Between a gearbox and its stepper motor sits a shaft coupling. This part houses it and carries the motor. Datum: the gearbox's face and the input axis; mm.

- Gearbox: a round recess, 44.45 across and 1.8 deep; four M5 screws on a 47.14 square come out of its face by 9.
- Motor: NEMA 23 face at height 25.4, pilot 38.1 × 1.6, four M5 screws on the same 47.14 square, reaching 11.2 in.
- Coupling: 25.4 across, turning; it accepts 0.2 of offset between the shafts.
- Room: 61 square about the axis, so that a nut and the case screws beside it can be reached.
- Load: 2.3 N m of motor torque and the overhung weight of a 1.1 kg motor.
- The motor must come off while the gearbox stays shut.
- 200 a year, in dry rooms, as light as is practical.

The load is small; what counts is keeping two shafts in line. I mill the part from 6061-T6 and cut the spigot, the bore and the outline in one set-up, so that they share an axis.

The spigot is 44.41 mm across and 1.6 mm long, so it centres in the recess without reaching its floor. The bore is 38.2 mm right through. It locates the motor's pilot and leaves 6.4 mm round the coupling. At worst the two clearances shift the shafts by 0.02 + 0.05 = 0.07 mm, a third of what the coupling accepts.

Both sets of screws share one square, so each corner has a single drilling, tapped 11 mm deep from the gearbox and 13 mm from the motor. The screws end 5.2 mm apart, and either set comes out without the other. A 59 mm square with 3 mm corners gives those threads enough metal and keeps clear of the nut.

CAD program (FreeCAD, mm):

```python
"""Spacer."""

import FreeCAD as App
import Part
from FreeCAD import Vector

INCH = 25.4
M5 = (5.0, 0.8)
EDGE_BREAK, LEAD_IN = 0.3, 0.4
REGISTER_D = 44.45
SPACER_W, SPACER_L, SPACER_R = 59.0, INCH, 3.0
SPIGOT_D, SPIGOT_L = REGISTER_D - 0.04, 1.6
SPACER_THREADS = (11.0, 13.0)  # M5, from the case and from the motor
PILOT_BORE = 38.2  # NEMA 23
BOLT_SQUARE = 47.14
MOTOR_SCREWS = [(x * BOLT_SQUARE / 2, y * BOLT_SQUARE / 2) for x, y in ((1, 1), (-1, 1), (-1, -1), (1, -1))]


def rims(part, z, diameters):
    """The round edges of these diameters that lie at height z."""
    return [
        e
        for e in part.Edges
        if isinstance(e.Curve, Part.Circle)
        and abs(e.Curve.Center.z - z) < 1e-6
        and any(abs(2 * e.Curve.Radius - d) < 1e-6 for d in diameters)
    ]


def spacer_block():
    block = Part.makeBox(SPACER_W, SPACER_W, SPACER_L, Vector(-SPACER_W / 2, -SPACER_W / 2, 0))
    uprights = [e for e in block.Edges if abs(e.CenterOfMass.z - SPACER_L / 2) < 1e-6]
    return block.makeFillet(SPACER_R, uprights)


spacer = spacer_block()
outer_edges = [e for e in spacer.Edges if abs(e.CenterOfMass.z - SPACER_L / 2) > 1]
spacer = spacer.makeChamfer(EDGE_BREAK, outer_edges)

spigot = Part.makeCylinder(SPIGOT_D / 2, SPIGOT_L, Vector(0, 0, -SPIGOT_L))
spacer = spacer.fuse(spigot).removeSplitter()

holes = [Part.makeCylinder(PILOT_BORE / 2, SPACER_L + SPIGOT_L + 2, Vector(0, 0, -SPIGOT_L - 1))]
for x, y in MOTOR_SCREWS:
    holes.append(Part.makeCylinder((M5[0] - M5[1]) / 2, SPACER_L + 2, Vector(x, y, -1)))
    holes.append(Part.makeCylinder(M5[0] / 2, SPACER_THREADS[0] + 1, Vector(x, y, -1)))
    holes.append(Part.makeCylinder(M5[0] / 2, SPACER_THREADS[1] + 1, Vector(x, y, SPACER_L - SPACER_THREADS[1])))
for hole in holes:
    spacer = spacer.cut(hole)
spacer = spacer.removeSplitter()

# A boolean returns a compound, the chamfer is made on its solid
spacer = spacer.Solids[0]
spacer = spacer.makeChamfer(LEAD_IN, rims(spacer, -SPIGOT_L, (SPIGOT_D,)) + rims(spacer, SPACER_L, (PILOT_BORE,)))

result = spacer
Part.show(result)
```
